Eight pillars hold the lid of a lamp tower above its top plate. The distance from the plate's upper face to the lid's underside is 110.5 mm, and all eight must agree, or the lid rocks.

An M5 × 12 screw comes up through the 5 mm plate and another comes down through the 2.5 mm lid, both on the pillar's axis. The lower one is tightened before the lid goes on; the upper one is undone at every lamp change. The pillar also passes through a 16 mm hole in a plastic cover.

When somebody pulls hard on the handle, the lid passes 152 N sideways into the pillars. Allow for two of them taking it all. Indoors, in moving air. 480 a year.

Sawn hexagon bar is enough: 6061-T6, 12 mm across flats, faced to 110.5 mm on the lathe, then drilled and tapped at both ends and anodised. Facing sets the common length. The hexagon measures 13.9 mm over its corners, so it passes the 16 mm hole, and a spanner can hold it while the lower screw is turned. Under the lid no spanner reaches it, and undoing the upper screw also tends to turn the pillar off the lower one. So the lower screw takes medium thread locker, and the upper one none.

The screws reach 7 mm in at the plate and 9.5 mm at the lid. Both ends are threaded 12 mm deep in 16 mm holes, so neither screw bottoms and the pillar fits either way up.

If two pillars share 152 N, each takes 76 N. Clamped at both ends, it sees 76 × 110.5/2 = 4.2 N·m. The tapped hexagon has about 175 mm³ of section modulus over its corners, which makes 24 MPa.

The model, in FreeCAD:

```python
"""Lid spacer."""

import math

import FreeCAD as App
import Part
from FreeCAD import Vector

TAP_DRILL = {3: 2.5, 4: 3.3, 5: 4.2, 8: 6.8}
CARRIER_Z = 1210
CARRIER_T = 5
CARRIER_TOP = CARRIER_Z + CARRIER_T
LID_TOP = 1328
LID_T = 2.5
LID_Z = LID_TOP - LID_T
SPACER_FLATS = 12
SPACER_L, SPACER_THREAD, SPACER_DRILL = LID_Z - CARRIER_TOP, 12, 16


def blind_hole(shape, places, d, depth):
    for point, way in places:
        shape = shape.cut(Part.makeCylinder(d / 2, depth, point, way))
    return shape


def tapped_hole(shape, places, d, thread, drilled):
    shape = blind_hole(shape, places, d, thread)
    return blind_hole(shape, places, TAP_DRILL[d], drilled)


def hexagon(flats, z, height):
    r = flats / 2 / math.cos(math.radians(30))
    angles = [math.radians(60 * i) for i in range(6)]
    points = [Vector(r * math.cos(a), r * math.sin(a), z) for a in angles]
    section = Part.Face(Part.makePolygon(points + points[:1]))
    return section.extrude(Vector(0, 0, height))


spacer = hexagon(SPACER_FLATS, 0, SPACER_L)
ends = [(Vector(0, 0, 0), Vector(0, 0, 1)), (Vector(0, 0, SPACER_L), Vector(0, 0, -1))]
spacer = tapped_hole(spacer, ends, 5, SPACER_THREAD, SPACER_DRILL)

result = spacer.removeSplitter()
Part.show(result)
```
